Cables and water lines of an X-ray machine pass from a fixed pipe into a flexible hose. The connection must turn with the hose as the machine moves, or the hose kinks.

Interfaces, measured along the pipe's axis from its end face:
- Pipe: 104 mm outside, 96 mm inside.
- A two-part bearing ring is screwed inside the pipe, filling the first 10 mm of depth; inside diameter 84.6 mm.
- Hose: 102 mm outside, 78 mm bore, leaving at right angles to the pipe.

Duty:
- Free turning by hand force, through at least 180°.
- A bundle 35 mm thick passes, without sharp edges.
- Someone may pull the hose sideways with 200 N.
- Smooth outside, wiped daily.

400 a year are needed.

A hollow right-angle bend with a socket at one end and an undercut at the other would need a mould with several cores. At 400 a year it is printed in ABS, standing on its spigot, with supports. Layers and support scars leave the outside too rough to wipe clean, so it must be filled, sanded and painted. The spigot and shoulder stay bare, to keep their play in the ring. The shoulder too is printed on supports, and their scars must be sanded off it, or the elbow will not turn freely.

The spigot is 84 mm outside, 0.3 mm free in the ring all round. A 91 mm lip behind the ring holds the elbow in. The ring's halves close round the neck between lip and shoulder, which is 10.6 mm long for a 10 mm ring.

The bore is 78 mm at the spigot, like the hose, and opens to 96 mm in a bend of 70 mm centreline radius. On a square edge at the spigot's inner end, or a sharp corner where the bore opens into the bend, the bundle would chafe as the elbow turns. Both are rounded to 2 mm, and sanded smooth after printing.

The hose sits 26 mm deep in a 102 mm cuff. The plain cuff has nothing to hold it against a pull of 200 N, so the hose is glued in. Even if only a tenth of the cuff's 8,300 mm² is bonded, the glue carries just 0.24 MPa. The cuff stays bare inside, so that the glue holds on the ABS and not on paint.

The 3 mm spigot wall is the weakest section. 200 N at up to 125 mm gives 25 N m on 14,900 mm³, or 1.7 MPa, low enough for load across printed layers.

The model, in CadQuery:

```python
"""Hose elbow. z points out of the pipe along its axis; z = 0 is the elbow's shoulder, 0.3 mm outside the pipe's end face."""

import cadquery as cq

HOSE_D, ELBOW_WALL, ELBOW_BEND, ELBOW_LEG, ELBOW_RISE, CUFF_L = 104, 4, 70, 125, 82, 26
SPIGOT_D, SWIVEL_RING_T, SWIVEL_PLAY = 84, 10, 0.3
CUFF_D = 102
PIPE_BORE = HOSE_D - 2 * ELBOW_WALL

r, lip = SPIGOT_D / 2, -SWIVEL_RING_T - 2 * SWIVEL_PLAY


def rod(d, length):
    """A cylinder from the hose end back into the elbow."""
    return cq.Workplane("YZ", origin=(ELBOW_LEG, 0, ELBOW_RISE)).circle(d / 2).extrude(-length)


def pipe(d):
    bend_z = ELBOW_RISE - ELBOW_BEND
    riser = cq.Workplane("XY", origin=(0, 0, 10)).circle(d / 2).extrude(bend_z - 10)
    bend = (
        cq.Workplane("XY", origin=(0, 0, bend_z))
        .circle(d / 2)
        .revolve(90, (ELBOW_BEND, 0, 0), (ELBOW_BEND, 1, 0))
    )
    return riser.union(bend).union(rod(d, ELBOW_LEG - ELBOW_BEND))


# Both ends of the narrow bore are rounded, where the bundle rubs.
spigot = (
    cq.Workplane("XZ")
    .polyline([
        (r - 3, lip - 4), (r + 3.5, lip - 4), (r + 3.5, lip), (r, lip), (r, 0),
        (HOSE_D / 2, 0), (HOSE_D / 2, 10), (PIPE_BORE / 2, 10), (r - 3, 3),
    ])
    .close()
    .revolve(360, (0, 0, 0), (0, 1, 0))
    .edges(cq.selectors.RadiusNthSelector(0))
    .fillet(2)
)

result = (
    pipe(HOSE_D)
    .union(rod(CUFF_D + 2 * ELBOW_WALL, CUFF_L + ELBOW_WALL))
    .cut(pipe(PIPE_BORE))
    .cut(rod(CUFF_D, CUFF_L))  # the hose is glued in here
    .union(spigot)
)
```
